This part stays in a server's drive tray and carries a battery pack that is hooked in at the front and swung down at the rear; x runs from the centreline, y from the bay's front line and z from the tray floor. The tray takes a 101.6 mm body and 8.4 x 6 mm lugs, 2 mm proud, centred at y 29.3 and 108.8, z 8.5, the front pair with a 1.5 mm wide stop post at y 31 up to z 13.7, while the pack (70.6 mm wide, underside at z 1.5, y 3.2 to 117.3) brings a 24 mm wide tongue at z 3.2 to 5.2 reaching y -0.8, an M3 screw at x 5.5, y 112.3 whose 4 mm shoulder stops at z 6, and a sprung barb at y 98.6 to 110 that reaches x -23.4 with its upper face from z 4.9, on a leg whose heel must stop at x -18. Shock puts 35 N on each end, the pack may arrive 5 mm off centre or 3 mm too far back, plugs pass above z 6.8 at x -10 to -0.4 and 14.5 to 27.5, cooling air needs the front clear above z 20, and 20,000 are needed a year, to UL 94 V-0.

The part must guide, stop and hold the pack, so most of its features are on the floor. It is injection moulded in PC-ABS V0, with slides for the front wall and for each pair of lugs.

- Hollow rails from z 3.2 to 14.5 fill the tray's width, 101.5 mm at their foot after draft. Shoulders at 45 degrees lead the pack inward from 7 mm off centre.
- The front slot is 24.6 mm wide with its top at z 5.5, which leaves 0.3 mm beside and above the tongue. Two ribs beside it stop the nose.
- Two sloping ribs at the rear draw the pack forward over 3.6 mm. A cross rib up to z 6.5 stiffens the floor near the screw and stays under the plugs.
- The catch is raked 15 degrees, so a pull draws the barb in. A window below it lets the mould form its underside.
- A brass M3 insert sits in an 8.4 mm boss and takes the screw's shoulder, so tightening doesn't squeeze the plastic.

The model, in build123d:

```python
"""Bracket."""

from math import radians, tan
from build123d import *

WALL = 1.5
DRAFT = 1
PLAY = 0.3
EDGE_R = 0.7
ROOT_R = 0.4
LEAN = tan(radians(DRAFT))
UP, DOWN = (Align.CENTER, Align.CENTER, Align.MIN), (Align.CENTER, Align.CENTER, Align.MAX)
BRACKET_W, BRACKET_L, BRACKET_H = 101.6, 122, 14.5  # as wide as a 3.5 inch drive
RAIL_Z, LEDGE_Z, WELL_X = 3.2, 12.5, 42.4
FACE_Y, FLANGE_ZS, RIB_X, RIB_T, POST_W = 1, (6.4, 7.5), 13, 1.2, 2
GRILLE, GRILLE_PITCH, GRILLE_Z = 4.2, 6.6, 10.9
LUG_YS, LUG_Z, LUG_L, LUG_H, LUG_OUT, LUG_RIB = (28.5, 108), 8.5, 10, 6, 2, 1.2
BOSS_D = 8.4
BOSS_Z = 6
INSERT_D = 4
GUIDE_X, GUIDE_Z, GUIDE_YS, STOP_Y = 35.5, 3, (14, 110), 3
BEAM_Z, BEAM_RUN_OUT = 6.5, (29, 33)  # just under the plugs
RAMP_XS, RAMP_FOOT, RAMP_TOP = (12, 29), (117.6, 4.2), (121.2, 11)
DECK_X = -14.7
TAB_Y = 98.6
TAB_W = 11.4
LEG_X = -22
BARB = 1.4
BARB_Z = 4.9
BARB_RAKE = 15
LEG_T = 1.8
LEG_Z = 2.5
CATCH_GAP = 0.4
TAB_PIVOT, RELEASE_ANGLE = Vector(DECK_X - 0.6, 23.5), 6
HEEL = TAB_PIVOT + (Vector(LEG_X + LEG_T, LEG_Z) - TAB_PIVOT).rotate(Axis.Z, RELEASE_ANGLE)  # of the leg, with the tab pressed
CATCH_X, CATCH_YS = LEG_X - BARB - PLAY, (TAB_Y + 1.5, TAB_Y + TAB_W - 1.5)
TONGUE_W = 24
BOARD_Z = 5.2
CAPTIVE = (5.5, 112.3)


def block(xs, ys, zs, mode=Mode.ADD):
    """A box between two values on each axis."""
    with Locations((min(xs), min(ys), min(zs))):
        return Box(*(abs(b - a) for a, b in (xs, ys, zs)), align=Align.MIN, mode=mode)


def edges_off(part, z):
    """The edges that don't lie at the parting height z."""
    return part.edges().filter_by(lambda edge: abs(edge.center().Z - z) > 0.01)


def drafted(xs, ys, z0, z1, r=0):
    """A box that has its full size at z0 and narrows toward z1, where r rounds it."""
    with BuildPart() as box:
        with BuildSketch(Plane((sum(xs) / 2, sum(ys) / 2, z0), x_dir=(1, 0, 0), z_dir=(0, 0, z1 - z0))):
            Rectangle(xs[1] - xs[0], ys[1] - ys[0])
        extrude(amount=abs(z1 - z0), taper=DRAFT)
        if r:
            fillet(edges_off(box, z0), r)
    return box.part


def dimples(places, d):
    """Shallow dishes in a face that looks up."""
    with Locations(*places):
        Cone(d / 4, d / 2, 0.4, align=DOWN, mode=Mode.SUBTRACT)


def guides(inset):
    # Shoulders at 45 degrees that lead the pack to the middle of the well, or with inset = WALL the room under them
    x, z, foot = GUIDE_X + inset, GUIDE_Z - 0.4 * inset, WALL - inset
    run = WELL_X + 0.3 - GUIDE_X
    with BuildPart() as shoulder:
        with BuildSketch(Plane.XZ):
            Polygon((x - (z - foot) * LEAN, foot), (x + run, foot), (x + run, z + run), (x, z), align=None)
        extrude(amount=-BRACKET_L)
        add(drafted((0, BRACKET_W), (GUIDE_YS[0] + inset, GUIDE_YS[1] - inset), 0, BRACKET_H), mode=Mode.INTERSECT)
        mirror(about=Plane.YZ)
    return shoulder.part


def rear_beam():
    # Two cross ribs and a short web that stiffen the floor at the screw, and two ramps that draw the pack forward as it swings down
    (full, end), (front, low) = BEAM_RUN_OUT, RAMP_FOOT
    with BuildPart() as beam:
        with BuildSketch(Plane.XZ):
            Polygon((-WELL_X - 0.3, WALL), (end, WALL), (full, BEAM_Z), (-WELL_X - 0.3, BEAM_Z), align=None)
        extrude(amount=-BRACKET_L)
        add(drafted((-BRACKET_W, BRACKET_W), (BRACKET_L - WALL - 0.2, BRACKET_L - 0.1), WALL, BEAM_Z), mode=Mode.INTERSECT)
        add(drafted((-WELL_X - 0.3, WELL_X + 0.3), (front, front + WALL), WALL, low))
        add(drafted((CAPTIVE[0] - WALL / 2, CAPTIVE[0] + WALL / 2), (CAPTIVE[1] + INSERT_D - 1, BRACKET_L - 1), WALL, BOSS_Z - 1))
        slope = Vector(0, *RAMP_TOP) - Vector(0, *RAMP_FOOT)
        for x in RAMP_XS:
            ramp = drafted((x - WALL / 2, x + WALL / 2), (front, BRACKET_L - 0.1), WALL, RAMP_TOP[1])
            add(ramp.solid().split(Plane((x, *RAMP_FOOT), z_dir=(0, slope.Z, -slope.Y))))
    return beam.part


def bracket_underside():
    # The room under both rails and their guides; a wall closes its rear end
    with BuildPart() as room:
        add(drafted((WELL_X + WALL, BRACKET_W / 2 - WALL), (FACE_Y + WALL, BRACKET_L - WALL), RAIL_Z, LEDGE_Z - WALL, ROOT_R))
        add(drafted((WELL_X + WALL - RAIL_Z * LEAN, BRACKET_W), (-20, BRACKET_L + 20), 0, RAIL_Z))
        mirror(about=Plane.YZ)
        add(guides(WALL))
    return room.part


def bracket_openings():
    """The twelve windows and the tongue's slot in the front wall."""
    with BuildSketch(Plane.XZ) as openings:
        with Locations((0, GRILLE_Z)), GridLocations(GRILLE_PITCH, 0, 12, 1):
            RectangleRounded(GRILLE, GRILLE, 0.4)
        Rectangle(TONGUE_W + 2 * PLAY, BOARD_Z + PLAY, align=(Align.CENTER, Align.MIN))
    return openings.sketch


def catch_window():
    """The room under the catch, whose face is raked like the barb's, so that a pull draws them together."""
    window = drafted((CATCH_X, CATCH_X + 2.2), (CATCH_YS[0] - 0.5, CATCH_YS[1] + 0.5), 0, 2 * BARB_Z)
    return window.solid().split(Plane((LEG_X, 0, BARB_Z + CATCH_GAP), z_dir=(-tan(radians(BARB_RAKE)), 0, -1)))


half, well_ys = BRACKET_W / 2, (FACE_Y + WALL, BRACKET_L + 20)
post, rib_out, rib_in = half - POST_W, RIB_X + RIB_T / 2, RIB_X - RIB_T / 2
with BuildPart() as bracket:
    add(drafted((-half, half), (0, BRACKET_L), 0, BRACKET_H, EDGE_R))
    add(drafted((WALL - half, half - WALL), well_ys, BRACKET_H, LEDGE_Z, ROOT_R), mode=Mode.SUBTRACT)
    add(drafted((-WELL_X, WELL_X), well_ys, BRACKET_H, WALL, ROOT_R), mode=Mode.SUBTRACT)
    add(guides(0))
    add(rear_beam())
    add(bracket_underside(), mode=Mode.SUBTRACT)
    # Front wall: sunk panels between the corner posts, the flange and two upright ribs
    for xs in ((-post, -rib_out), (-rib_in, rib_in), (rib_out, post)):
        for zs in ((0, FLANGE_ZS[0]), (FLANGE_ZS[1], BRACKET_H)):
            block(xs, (0, FACE_Y), zs, Mode.SUBTRACT)
    extrude(bracket_openings(), -FACE_Y - WALL - 0.3, mode=Mode.SUBTRACT)
    block((-TONGUE_W / 2 - PLAY, TONGUE_W / 2 + PLAY), (0, 5), (0, WALL + ROOT_R), Mode.SUBTRACT)
    for x in (-RIB_X - WALL, RIB_X + WALL):  # stops for the pack's nose
        add(drafted((x - RIB_T / 2, x + RIB_T / 2), (FACE_Y + 1, STOP_Y), WALL, FLANGE_ZS[0]))
    dimples([(side * (half - 4.5), y, LEDGE_Z) for side in (-1, 1) for y in LUG_YS], 2.4)
    # C-shaped lugs for the drive tray; the front pair carries a stop post
    with BuildSketch(Plane.YZ.offset(half - 0.3), Plane.YZ.offset(-half - LUG_OUT)):
        with Locations(*[(y, LUG_Z) for y in LUG_YS]):
            RectangleRounded(LUG_L, LUG_H, 1.6)
            with Locations((-LUG_RIB, 0)):
                RectangleRounded(LUG_L, LUG_H - 2 * LUG_RIB, 0.6, mode=Mode.SUBTRACT)
            with Locations((-LUG_L / 2, 0)):
                Rectangle(3.2, LUG_H, mode=Mode.SUBTRACT)
        with Locations((LUG_YS[0] + 2.5, LUG_Z + LUG_H / 2 + 0.7)):
            Rectangle(WALL, 3)
    extrude(amount=LUG_OUT + 0.3)
    # Catch for the release tab, over a moulding window
    catch = drafted((CATCH_X - WALL, LEG_X - 0.1), CATCH_YS, WALL, BARB_Z + CATCH_GAP + 2.6)
    add(catch.solid().chamfer(1.6, None, catch.edges().group_by(Axis.Z)[-1].group_by(Axis.X)[-1]))
    add(catch_window(), mode=Mode.SUBTRACT)
    # Stop for the tab's leg, and the boss for the insert
    add(drafted((HEEL.X, HEEL.X + RIB_T), (TAB_Y - 1, TAB_Y + TAB_W), WALL, HEEL.Y + 1.5))
    with Locations((*CAPTIVE, 0)):
        Cone(BOSS_D / 2 + BOSS_Z * LEAN, BOSS_D / 2, BOSS_Z, align=UP)
        Cylinder(INSERT_D / 2, BOSS_Z, align=UP, mode=Mode.SUBTRACT)
    chamfer(bracket.edges(Select.ALL).filter_by(GeomType.CIRCLE).filter_by(lambda edge: abs(edge.radius - BOSS_D / 2) < 0.01), 0.8)

result = bracket.part
```
